On a screed's working head, a lift rod ends in a crosswise sleeve, 56 mm in diameter and 123 mm long, on a 20 mm pin. Two upright lugs hold this pin, 124 mm apart, on a flat foot plate that is 140 mm wide across the pin. The pin's axis is 65 mm above the plate. Bracing plates on both sides join the two lugs, each with one M8 screw per lug, 33 mm above the foot plate and 35 mm from the pin's vertical plane. With the head snagged at one end, a lug takes 26 kN up or down and 10 kN along the pin. The place is wet and dirty. Each machine has one such pair, so 200 lugs a year.

The push along the pin is the hard case, since it bends the lug across its thickness. With half a millimetre of play at each end of the sleeve, one lug may take it alone. At 15 mm thick and 70 mm wide, the root sees 10 kN × 65 mm / (70 × 15² / 6 mm³) = 248 MPa. The 26 kN adds 26,000 / (70 × 15) = 25 MPa, which makes 273 MPa. S355 holds that, and the bracing plates bring in the second lug.

The plate is laser-cut and welded upright. Both edges are tapped M8 for the braces, 16 mm deep, in the middle of the thickness, which leaves 3.5 mm beside the thread.

The eye is 20.15 mm, reamed in line once both lugs are welded on, so the pin slides in by hand. The 26 kN gives 26,000 / (20 × 15) = 87 MPa under the pin. Above the eye 14 mm of metal remain, and the upper corners are cut off.

The part in FreeCAD (millimetres):

```python
"""Foot lug, drawn flat: x runs across the pin from its axis, y is the height above the floor, and z runs through the thickness.

The foot plate's top lies at y = 512, and the pin 65 above it.
"""

import FreeCAD as App
import Part
from FreeCAD import Vector

HEAD_PIN_Z = 577
PITCH = {3: 0.5, 4: 0.7, 5: 0.8, 6: 1, 8: 1.25, 10: 1.5, 12: 1.75, 16: 2, 20: 2.5}
SIDES = (-1, 1)  # left, right
PIN_D = 20
HOUSING_TOP = 490
FOOT = (224, 140, 10)
FOOT_PAD_T = 12
FOOT_Z = HOUSING_TOP + FOOT_PAD_T + FOOT[2]
FOOT_LUG_T = 15
FOOT_LUG_Y = 35
FOOT_LUG_TOP = 601
FOOT_CHEEK_Z = 545


def hole(at, along, d, depth):
    """A drilled hole."""
    return Part.makeCylinder(d / 2, depth, at, along)


def tapped(at, along, d, depth):
    """A tapped hole; a thread is plain at its major diameter."""
    pitch = PITCH[d]
    return [hole(at, along, round(d - pitch, 1), depth + 2.5 * pitch), hole(at, along, d, depth)]


def foot_lug():
    points = [
        (-FOOT_LUG_Y, FOOT_Z),
        (FOOT_LUG_Y, FOOT_Z),
        (FOOT_LUG_Y, HEAD_PIN_Z),
        (FOOT_LUG_Y - 20, FOOT_LUG_TOP),
        (20 - FOOT_LUG_Y, FOOT_LUG_TOP),
        (-FOOT_LUG_Y, HEAD_PIN_Z),
    ]
    wire = Part.makePolygon([Vector(x, y, 0) for x, y in points + points[:1]])
    return Part.Face(wire).extrude(Vector(0, 0, FOOT_LUG_T))


FOOT_LUG_HOLES = []
for s in SIDES:
    FOOT_LUG_HOLES += tapped(Vector(s * FOOT_LUG_Y, FOOT_CHEEK_Z, FOOT_LUG_T / 2), Vector(-s, 0, 0), 8, 16)

lug = foot_lug()
lug = lug.cut(Part.makeCylinder((PIN_D + 0.15) / 2, FOOT_LUG_T, Vector(0, HEAD_PIN_Z, 0)))  # reamed
for cutter in FOOT_LUG_HOLES:
    lug = lug.cut(cutter)

result = lug.removeSplitter()
Part.show(result)
```
